- Holds a short extraction tube against the end wall of a fume table.
- Datum: centre of the wall's port, on its outer face.
- Wall: 3 mm sheet with a 204 mm port and six 6.6 mm holes on a 240 mm circle, the first level with the port's centre.
- Tube: 210 mm outside, 204 mm inside, standing square on the flange.
- Load: a person leaning on the hose, 500 N at 70 mm from the wall.
- Warm, dusty air passes through; the joint should not leak noticeably.
- 60 a year.

A tube welded straight to the thin table wall could distort it and couldn't be taken off, so a stiffer ring spreads the load and can be unbolted. It is laser-cut from 6.35 mm S235 plate, twice the wall's thickness, which helps it stay flat under the tube's weld.

The 204 mm hole continues the port and the tube without a step to catch dust. Six 6.6 mm holes match the wall's circle and take M6 screws. Their 10 mm heads leave 10 mm to the tube's outside, room for the weld. The 265 mm outside diameter leaves 9 mm of metal beyond each hole.

The leaning load makes 35 N m. The most loaded screw sees about 4 x 35,000 / (6 x 240) = 97 N, which is trivial for M6. The ring is tumbled to take off sharp edges, then painted.

CAD program (CadQuery, mm):

```python
"""Spigot flange."""

import cadquery as cq


class Bolts:
    """A bolt circle: diameter, count, thread and first angle."""

    def __init__(self, pcd, count, m, start=0):
        self.pcd = pcd
        self.count = count
        self.m = m
        self.start = start


CLEAR = {3: 3.4, 4: 4.5, 5: 5.5, 6: 6.6, 8: 9, 10: 11, 12: 13.5, 16: 17.5, 20: 22}
SPIGOT_D = 210
SPIGOT_WALL = 3
SPIGOT_FLANGE = 265
SPIGOT_T = 6.35
SPIGOT_BOLTS = Bolts(240, 6, 6)

flange = (
    cq.Workplane("XY")
    .circle(SPIGOT_FLANGE / 2)
    .circle(SPIGOT_D / 2 - SPIGOT_WALL)
    .extrude(SPIGOT_T)
    .faces(">Z")
    .workplane(origin=(0, 0, SPIGOT_T))
    .polarArray(SPIGOT_BOLTS.pcd / 2, SPIGOT_BOLTS.start, 360, SPIGOT_BOLTS.count)
    .hole(CLEAR[SPIGOT_BOLTS.m])
)

result = flange
```
